- The front wheel of a delivery robot is sprung by a steel leaf that points forward. This part holds the leaf's rear end to the side of the pan.
- Datum: the middle of the leaf's clamped end, on its top face.
- Leaf: 42 mm wide and 6 mm thick, with four 6.6 mm holes, 28 mm apart lengthwise and 18 mm across. An 8 mm steel plate lies under it. From 40 mm forward the leaf rises at 4 degrees.
- Pan: an upright wall 22 mm to one side, with 9 mm holes 23.7 mm up, at 0 and 96 mm forward.
- Room: a flange 40 mm above; a rubber buffer starts 45 mm from the wall.
- Load: up to 930 N down on the leaf, 178 mm forward.
- One sits on each side of the robot, with the wall on opposite hands. 500 a year.
- Spray and salt.

930 N at 178 mm makes 166 N m, so I use both wall holes. The front one then takes about 166 / 0.096 = 1.7 kN in shear, which M8 screws carry easily.

The body is a block of 6061-T6, 130 mm long, 35 mm high and 44 mm wide, milled from plate in three set-ups and painted against spray and salt. Its width puts the leaf's middle 22 mm from the wall and leaves 1 mm to the buffer. The sole is flat under the clamp. Ahead of it the underside climbs to 14 mm, so that the rising leaf stays clear of it.

The M8 threads are cut 20 mm deep from both side faces. One part therefore fits either side of the robot, with no left and right version to make or mix up. Four M6 threads, 17 mm deep, take the leaf's screws from below.

The model, in CadQuery:

```python
"""Leaf seat. X is forward, Y up and Z across, from the middle of the leaf's clamped end, on its top face.
The constants ending in _Z are heights above the ground."""

import math
import cadquery as cq

SIDES = (-1, 1)
PITCH = {3: 0.5, 4: 0.7, 5: 0.8, 6: 1, 8: 1.25, 10: 1.5}
CLAMP_THREAD = (6, 17)
SEAT_THREAD = (8, 20)
ARM_X = 145
PIVOT_Z = 165
CLAMP_L = 46
CLAMP_HOLES = (28, 18)
TAIL_PIN = (-36, 9)
TAIL_PIN_D = 10
LEAF_X = -70
LEAF_KNEE = 40
LEAF_RISE = 4
LEAF_Z = PIVOT_Z + TAIL_PIN[1] - TAIL_PIN_D / 2 / math.cos(math.radians(LEAF_RISE)) - (ARM_X + TAIL_PIN[0] - LEAF_X - LEAF_KNEE) * math.tan(math.radians(LEAF_RISE))
SEAT_W = 44
SEAT_BOLT_X = (0, 96)
SEAT_BOLT_Z = 183


def grid(size, centre=(0, 0)):
    return [(centre[0] + i * size[0] / 2, centre[1] + j * size[1] / 2) for i in SIDES for j in SIDES]


def holes(body, plane, points, d, depth):
    return body.cut(plane.pushPoints(points).circle(d / 2).extrude(depth))


def tapped(body, plane, points, d, depth, way=1):
    """Threads of that depth; the tap drill goes three pitches further, so that the M8 drills from both faces meet."""
    body = holes(body, plane, points, d, way * depth)
    return holes(body, plane, points, d - PITCH[d], way * (depth + 3 * PITCH[d]))


SEAT_BOLTS = [(u, SEAT_BOLT_Z - LEAF_Z) for u in SEAT_BOLT_X]

nose = SEAT_BOLT_X[1] + 11
# corners (x, y, radius)
corners = [(-CLAMP_L / 2, 0, 3), (CLAMP_L / 2, 0, 12), (nose, 14, 4), (nose, 35, 4), (-CLAMP_L / 2, 35, 4)]
part = (
    cq.Workplane("XY")
    .workplane(offset=-SEAT_W / 2)
    .polyline([c[:2] for c in corners])
    .close()
    .extrude(SEAT_W)
)
for x, y, radius in corners:
    part = part.edges(cq.selectors.NearestToPointSelector((x, y, 0))).fillet(radius)

for side in SIDES:
    face = cq.Workplane("XY", origin=(0, 0, side * SEAT_W / 2))
    part = tapped(part, face, SEAT_BOLTS, *SEAT_THREAD, -side)
part = tapped(part, cq.Workplane("XZ"), grid(CLAMP_HOLES), *CLAMP_THREAD, -1)

result = part
```
